Needed: the link between shoulder and elbow of a SCARA robot, 500 a year. Heights count from the fixed flange below it, x from the shoulder axis.
- Shoulder reducer, 142 mm across: its mounting face looks up at height 40; twelve M5 on a 132 mm circle, driven from below.
- Elbow reducer at x = 200, 110 mm across: its mounting face looks down at height 47; twelve M4 on a 102 mm circle, driven from above.
- Both are full of grease, and the middle of each mounting face flexes and needs free room.
- The outer arm sweeps past at height 81.
- Stop pins: two of 20 x 60 mm at x = 70.2, y = ±49.7, tips at height 1, taking 13 kN each; one of 16 x 32 mm at x = 124, y = 0, tip at height 80, taking 6.7 kN. The two wear 30 mm buffers and meet a fixed stop that rises to height 11; the one meets two buffered pins under the outer arm, which hang down to height 73. The link must pass between these.
- Shoulder torque 216 N m, tilt 138 N m. Weight costs speed.

Both reducer seats must be parallel and exactly 200 mm apart, so I mill the link from 6061 plate. A casting would need the same cuts plus a tool.

The room is 81 mm high. A 60 mm link leaves 12 mm below and 9 above for the stop pins. The ends are R75 and R60, just outside the reducers. The shoulder seat lies 28 mm deep from below, the elbow seat 25 mm deep from above. Each has a 1 mm recess under the flexing middle and a groove for an O-ring.

The big pins sit 49 mm deep. At 13 kN, acting 6 mm outside the hole, the edge pressure is about 63 MPa, easy for this alloy. Stock between the seats comes out in two pockets from below. The deep one leaves an 8 mm top. The shallow one stops at 28 mm, which keeps 8 mm under the elbow pin's hole. All holes at the shoulder end are blind, so the top there stays closed.

The model, in CadQuery:

```python
"""Inner link. Its underside lies on z = 0, which is height 12 in the brief."""

import math
import cadquery as cq


def polar(r, angle):
    return (r * math.cos(math.radians(angle)), r * math.sin(math.radians(angle)))


def bolt_circle(d, count, start=0, x=0):
    return [(x + u, v) for u, v in (polar(d / 2, start + 360 * k / count) for k in range(count))]


INNER_REACH = 200
SHOULDER_STOP = 127.5
TAP_DRILL = {4: 3.3, 5: 4.2}
THREAD_DEPTH = {5: 14}
CHIP_ROOM = 3  # drilled beyond a blind thread
LEAD_IN = 0.5
CORD, GROOVE_W, GROOVE_DEPTH = 1.5, 2, 1.2  # O-rings
BASE_H = 168
SHOULDER = dict(od=142, length=42, brim_d=116, ring_pcd=132, recess=2, brim_seal=120)
ELBOW = dict(od=110, length=37, brim_d=86, ring_pcd=102, recess=3, brim_seal=90)
RING_SCREWS = 12
MOTOR_GAP = 17  # motor face to circular spline
FLANGE_T = 12
FLANGE_H = MOTOR_GAP + SHOULDER["recess"]
SHOULDER_MOTOR_Z = BASE_H + FLANGE_T - FLANGE_H
LINK_Z, LINK_T, LINK_R1, LINK_R2, LINK_EDGE = 192, 60, 75, 60, 0.8
POCKET_CORNER = 12
LINK_POCKETS = [dict(x=119, l=42, w=108, depth=28), dict(x=94, l=30, w=64, depth=52)]  # both leave stock round the stop pins
LINK_WELL_D, LINK_WELL_DEPTH, SHOULDER_WELL_D, SHOULDER_WELL_DEPTH = 84, 28, 110, 52
ARM_Z = 261
SHOULDER_SEAT = SHOULDER_MOTOR_Z + MOTOR_GAP + SHOULDER["length"] - LINK_Z
ELBOW_SEAT = ARM_Z + ELBOW["recess"] - ELBOW["length"] - LINK_Z
PIN_TIGHT = 0.03
STOP_SCREW = dict(head=24)  # ISO 7379
SHOULDER_PIN = dict(d=20, l=60, proud=11, buffer=30, bare=STOP_SCREW["head"], bare_r=73, buffer_r=86)
ELBOW_PIN = dict(d=16, l=32, proud=8, bare_r=76)


def stop_pair(pin, swing):
    """The places of the two buffers that meet the bare pin, behind the axis, after the given swing."""
    apart = (pin["buffer"] + pin["bare"]) / 2
    bare_r, buffer_r = pin["bare_r"], pin["buffer_r"]
    angle = 180 - swing - math.degrees(math.acos((bare_r ** 2 + buffer_r ** 2 - apart ** 2) / (2 * bare_r * buffer_r)))
    return [polar(buffer_r, -angle), polar(buffer_r, angle)]


SHOULDER_STOPS = stop_pair(SHOULDER_PIN, SHOULDER_STOP)
LINK_PIN_AT = [(INNER_REACH - ELBOW_PIN["bare_r"], 0)]
SHOULDER_PIN_SUNK, ELBOW_PIN_SUNK = (pin["l"] - pin["proud"] for pin in (SHOULDER_PIN, ELBOW_PIN))
SHOULDER_PIN_SEAT, ELBOW_PIN_SEAT = (pin["d"] - PIN_TIGHT for pin in (SHOULDER_PIN, ELBOW_PIN))
CENTRE = [(0, 0)]


def bore(d, z0, z1, at=CENTRE):
    return cq.Workplane("XY", origin=(0, 0, z0)).pushPoints(at).circle(d / 2).extrude(z1 - z0)


def seat(d, mouth, floor, at=CENTRE):
    """A bore with a lead-in at its mouth."""
    lead_end = mouth + math.copysign(LEAD_IN, floor - mouth)
    tool = (
        cq.Workplane("XZ")
        .polyline([(0, mouth), (d / 2 + LEAD_IN, mouth), (d / 2, lead_end), (d / 2, floor), (0, floor)])
        .close()
        .revolve(360, (0, 0), (0, 1))
        .val()
    )
    return cq.Workplane("XY").pushPoints(at).eachpoint(lambda place: tool.moved(place))


def tapped(m, mouth, end, at, room=CHIP_ROOM):
    """Blind threads, with the tap drill's hole beyond them."""
    drilled = bore(TAP_DRILL[m], end, end + math.copysign(room, end - mouth), at)
    return bore(m, mouth, end, at).union(drilled)


def groove(ring, face, way, x=0):
    """A face groove for the O-ring of that bore."""
    return (
        cq.Workplane("XY", origin=(x, 0, face))
        .circle((ring + CORD + GROOVE_W) / 2)
        .circle((ring + CORD - GROOVE_W) / 2)
        .extrude(way * GROOVE_DEPTH)
    )


def tapered(r1, r2, length):
    """Two round ends joined by their tangents."""
    side = math.degrees(math.acos((r1 - r2) / length))
    (ax, ay), (bx, by) = polar(r1, side), polar(r2, side)
    return (
        cq.Workplane("XY")
        .moveTo(ax, -ay)
        .lineTo(length + bx, -by)
        .threePointArc((length + r2, 0), (length + bx, by))
        .lineTo(ax, ay)
        .threePointArc((-r1, 0), (ax, -ay))
        .close()
    )


def ring_holes(gear, x=0):
    return bolt_circle(gear["ring_pcd"], RING_SCREWS, 0, x)


DIAPHRAGM_ROOM, ELBOW_RING_THREAD = 1, 12


def link_pocket(size):
    return (
        cq.Workplane("XY", origin=(size["x"], 0, 0))
        .rect(size["l"], size["w"])
        .extrude(size["depth"])
        .edges("|Z")
        .fillet(POCKET_CORNER)
    )


elbow = [(INNER_REACH, 0)]
link = (
    tapered(LINK_R1, LINK_R2, INNER_REACH)
    .extrude(LINK_T)
    .faces("|Z")
    .edges()
    .chamfer(LINK_EDGE)
    .cut(seat(SHOULDER["od"], 0, SHOULDER_SEAT))
    .cut(bore(SHOULDER["brim_d"], SHOULDER_SEAT, SHOULDER_SEAT + DIAPHRAGM_ROOM))
    .cut(bore(SHOULDER_WELL_D, SHOULDER_SEAT, SHOULDER_WELL_DEPTH))
    .cut(groove(SHOULDER["brim_seal"], SHOULDER_SEAT, 1))
    .cut(tapped(5, SHOULDER_SEAT, SHOULDER_SEAT + THREAD_DEPTH[5], ring_holes(SHOULDER)))
    .cut(seat(ELBOW["od"], LINK_T, ELBOW_SEAT, elbow))
    .cut(bore(ELBOW["brim_d"], ELBOW_SEAT, ELBOW_SEAT - DIAPHRAGM_ROOM, elbow))
    .cut(groove(ELBOW["brim_seal"], ELBOW_SEAT, -1, INNER_REACH))
    .cut(tapped(4, ELBOW_SEAT, ELBOW_SEAT - ELBOW_RING_THREAD, ring_holes(ELBOW, INNER_REACH)))
)
for pocket in LINK_POCKETS:
    link = link.cut(link_pocket(pocket))
link = (
    link.cut(bore(LINK_WELL_D, 0, LINK_WELL_DEPTH, elbow))
    .cut(seat(SHOULDER_PIN_SEAT, 0, SHOULDER_PIN_SUNK, SHOULDER_STOPS))
    .cut(seat(ELBOW_PIN_SEAT, LINK_T, LINK_T - ELBOW_PIN_SUNK, LINK_PIN_AT))
)

result = link
```
